When a prosthetic knee swings straight, this part ends the movement softly and quietly. All heights are from the ledge on which it stands.

- The ledge has a blind hole, 3 mm across and 2.5 mm deep, to hold it.
- It meets the flat head of a steel screw, 9 mm across, 9 mm above the ledge with the knee straight.
- It stands 17 mm from the pivot, which turns 7° further under load before solid stops meet. The part must give about 2 mm, take up about 1.6 J and recover.
- The space round it is 11.4 mm across, also when it is squeezed.
- It is a wear part: pulled out and pushed in by hand, without glue.
- One blow at every step, in sweat and rain.
- 800 a year, and spares.

Taking 1.6 J in 2 mm means a force that climbs to about 1.6 kN, or 25 MPa on a 9 mm disc. Soft rubber would collapse under that, so I use a hard TPU of 55 Shore D, which is tough against repeated blows.

The body is a plain post, 9 mm high, so it just meets the screw's head. Squeezed by 2 mm at constant volume, it swells from about 8.8 to 10 mm on average, inside the 11.4 mm space.

It holds by a stem, 3.2 mm across in the 3 mm hole. The squeeze of 0.2 mm keeps it in place yet lets fingers pull it out. The stem is 2.2 mm long and stays off the hole's floor, so the load goes through the wide foot.

With repeats and spares, one small injection mould pays. It parts at the edge of the foot and is fed through the top, and the side tapers from 9 to 8.6 mm to release.

The part in build123d (millimetres):

```python
"""Extension bumper. It stands on z = 0, with its stem below."""

from build123d import *

LEAD_IN = 0.3
BUMPER_D = 9
BUMPER_TOP_D = 8.6
BUMPER_L = 9
STEM_D = 3
STEM_L = 2.2
STEM_PRESS = 0.2


def turned(profile):
    """A solid of revolution about z from points (radius, z)."""
    with BuildPart() as part:
        with BuildSketch(Plane.XZ):
            Polygon(*profile, align=None)
        revolve(axis=Axis.Z)
    return part.part


stem = (STEM_D + STEM_PRESS) / 2

result = turned([(0, BUMPER_L), (0, -STEM_L), (stem - LEAD_IN, -STEM_L), (stem, LEAD_IN - STEM_L), (stem, 0), (BUMPER_D / 2 - LEAD_IN, 0), (BUMPER_D / 2, LEAD_IN),
               (BUMPER_TOP_D / 2, BUMPER_L)])
```
